Locates a removable battery on the floor of a pallet shuttle, and guides it on to its plug as it is lowered by hand.

- Pack: 336 mm across, 180 mm along, 122 mm high, 13 kg. Datum: its middle, on the floor.
- Pack's underside: a pocket for the socket, 66 mm along and 34 mm high, open to the left and reaching 45 mm in, with the contacts in its roof. Four recesses, 16 mm wide and 4 mm deep, 200 × 120 mm apart about the middle, leave room for screw heads.
- Plug socket: stands on this part, 148 mm left and 22 mm forward. Body 32 × 44 mm, 34 mm high, M4 ears 27 mm before and behind its centre. Two leads leave it to the left.
- The pack may arrive 8 mm off in any direction, and must end within 1 mm.
- Ahead: a bar 19 mm high begins 96.8 mm from the middle.
- Behind: a motor overhangs from 98.7 mm on, its near edge 46 mm above the floor. At the right it hangs lower: from 164 mm on a screw head, 101.9 mm behind the middle and 34 mm above the floor, and from 170 mm on its flange, 31 mm above the floor.
- Left and right: 185 mm free.
- Braking and truck handling: up to 1 g sideways, 130 N.
- The floor sheet can be drilled and tapped. 150 a year.

Two needs meet in the walls: a wide mouth and a close seat. Each wall stands upright for 26 mm, 1 mm off the pack, then flares out by 8 mm up to a height of 43 mm. A pack set down 8 mm off slides into place before it reaches the plug: its pocket has at least 9 mm of room round the socket's body, and the contacts meet only at the bottom.

The neighbours fix those heights. The flare begins above the 19 mm bar, so it can lean out over it. It ends under the motor's 46 mm. The rear wall stops 165 mm to the right, short of the motor's flange, and its flare passes the screw head there by 1.5 mm.

I laser-cut the tray from 1.9 mm galvanised sheet, fold the flares first and then the walls. The corners stay open, so the walls fold without meeting and need no welding. For 130 N that is stiff enough.

The left wall has a 68 mm gap opposite the socket for its leads. Four screw holes, 200 × 120 mm apart, fix the tray to the floor, and two more take the socket's ears.

The model, in OpenSCAD:

```openscad
// Battery tray. Its flared walls lead the pack on to the socket.
//
// The origin is the pack's middle, on the floor, with the front at -y. BATTERY_Y and SOCKET_AT count from the shuttle's middle.

$fn = 96;
eps = 0.01;

SIDES = [-1, 1];
CLEAR_4 = 4.5;
THIN = 1.9;
BATTERY = [336, 180, 122];
BATTERY_Y = -54;
TRAY_H = 42;
TRAY_KNEE = 26;
TRAY_FLARE = 8;
TRAY_SCREWS = [200, 120];
SOCKET_AT = [-148, -76];
EAR_OUT = 5;

function grid(w, h) = [for (i = SIDES, j = SIDES) [i * w / 2, j * h / 2]];

// The two screws of an electric unit, on ears along y.
function ears(size, at) = [for (s = SIDES) [at.x, at.y + s * (size.y / 2 + EAR_OUT)]];

SOCKET = [32, 44, 34];

function reversed(v) = [for (i = [len(v) - 1 : -1 : 0]) v[i]];

// One face of a bent sheet, at a depth into the metal.
function face(p, t, r, depth) =
    let (
        n = len(p),
        ways = [for (i = [0 : n - 2]) (p[i + 1] - p[i]) / norm(p[i + 1] - p[i])],
        lefts = [for (way = ways) [-way.y, way.x]]
    )
    [
        p[0] + lefts[0] * depth,
        for (i = [1 : n - 2])
            let (
                a = ways[i - 1],
                b = ways[i],
                na = lefts[i - 1],
                turn = atan2(cross(a, b), a * b),
                reach = turn > 0 ? r + t : -r,
                centre = p[i] - a * abs(reach * tan(turn / 2)) + na * reach,
                first = atan2(na.y, na.x),
                steps = ceil($fn * abs(turn) / 360)
            )
            for (k = [0 : steps])
                let (angle = first + turn * k / steps)
                centre + (depth - reach) * [cos(angle), sin(angle)],
        p[n - 1] + lefts[n - 2] * depth
    ];

// Section of a bent sheet. The points follow one face, the metal lies to their left, r is the inside radius.
module folded(points, t, r) {
    polygon(concat(face(points, t, r, 0), reversed(face(points, t, r, t))));
}

// A bent strip, from start to end along z.
module strip(points, t, start, end) {
    translate([0, 0, start])
        linear_extrude(height = end - start)
            folded(points, t, t);
}

t = THIN;
w = BATTERY.x / 2 + 1 + THIN;
l = BATTERY.y / 2 + 1 + THIN;
socket_y = SOCKET_AT.y - BATTERY_Y;
gap = SOCKET.y / 2 + 12;  // the left wall is open for the socket's leads

function wall(at) = [[at, 0], [at, TRAY_KNEE], [at + TRAY_FLARE * sign(at), TRAY_H]];

difference() {
    union() {
        translate([2 * t - w, 2 * t - l, 0])
            cube([2 * w - 4 * t, 2 * l - 4 * t, t]);

        // front and back walls
        rotate([90, 0, 90])
            strip(concat(reversed(wall(-l)), wall(l)), t, 3 * t - w, w - 3 * t);

        // right wall, then the two parts of the left one
        rotate([90, 0, 0]) {
            strip(concat([[0, 0]], wall(w)), t, 3 * t - l, l - 3 * t);
            for (span = [[3 * t - l, -socket_y - gap], [gap - socket_y, l - 3 * t]])
                strip(concat(reversed(wall(-w)), [[0, 0]]), t, span[0], span[1]);
        }
    }

    for (at = concat(grid(TRAY_SCREWS.x, TRAY_SCREWS.y), ears(SOCKET, [SOCKET_AT.x, socket_y])))
        translate([at.x, at.y, -eps])
            cylinder(d = CLEAR_4, h = t + 2 * eps);
}
```
